The head of a polisher slides up and down a column by hand and is then clamped. On each side of the slide, one of these parts lies in front of the head plate's edge and one behind it, to stop it tipping. 240 a year.

Datum: the row of fixing screws, at the slide's lower end; sizes in mm.
- Six M10 screws at heights 90 to 615, every 105.
- A 20 thick spacer bar between front and rear parts, from 18 outward to 11 inward. The column's edge is 18 outward.
- The head plate's milled edge: from 17 to 35 inward, where the plate thickens.
- Slide length 650; thickness available behind the spacer bar, 10.
- Each part takes up to 2.6 kN from the plate, mostly on about 230 mm of length at one end.
- An M6 oil cup sits 9 outward at height 35 on the front parts.

Tipping pushes the plate's edge square against this part. The column backs the rear parts, but the front ones are pushed off the spacer bar and only their screws hold them, so the 90 mm below the lowest screw works as a cantilever. A flat S235 bar, milled to 49 x 10 x 650 and ground on its faces, is stiff enough. If 2.6 kN rises to a peak at one end of 230 mm, the worst line load is about 23 N/mm. On the lowest 90 mm that makes 1.6 kN, with a moment of 80 N m at the lowest screw. This gives 126 MPa in the 38 x 10 mm section left beside the screw's hole, against a yield of 235 MPa. The free end springs forward by up to 0.2 mm, a tilt that the polishing disc's rubber cushion takes up.

The width runs from the column's edge to 31 mm inward. This covers 14 mm of the milled edge and stays 4 mm clear of the step where the plate thickens.

Six plain 11 mm holes take the M10 screws, which clamp the whole stack to the column. One tapped M6 hole serves the oil cup. The rear parts do not use it, but drilling it in all four leaves a single piece to make and stock, and it turns round to fit the other side.

The model, in FreeCAD:

```python
"""Gib lip."""

import FreeCAD as App
import Part
from FreeCAD import Vector

BACK = Vector(0, 1, 0)
CLEAR = {4: 4.5, 5: 5.5, 6: 6.6, 8: 9, 10: 11, 12: 13.5, 16: 17.5, 20: 22}  # ISO 273 medium
COLUMN_W = 390
GIB_LIP_T = 10
GIB_L = 650
GIB_LIP_W = 49
GIB_X = 177
GIB_Z = [90 + 105 * k for k in range(6)]
OILER_AT = (186, 35)


def drill(shape, d, points, way, depth):
    """Plain holes into the face that looks along way."""
    return shape.cut([Part.makeCylinder(d / 2, depth, Vector(*p), -way) for p in points])


lip = Part.makeBox(GIB_LIP_W, GIB_LIP_T, GIB_L,
                   Vector(COLUMN_W / 2 - GIB_X - GIB_LIP_W, -GIB_LIP_T / 2, 0))
lip = drill(lip, CLEAR[10], [(0, GIB_LIP_T / 2, z) for z in GIB_Z], BACK, GIB_LIP_T)
lip = drill(lip, 6, [(OILER_AT[0] - GIB_X, GIB_LIP_T / 2, OILER_AT[1])], BACK, GIB_LIP_T)

result = lip
Part.show(result)
```
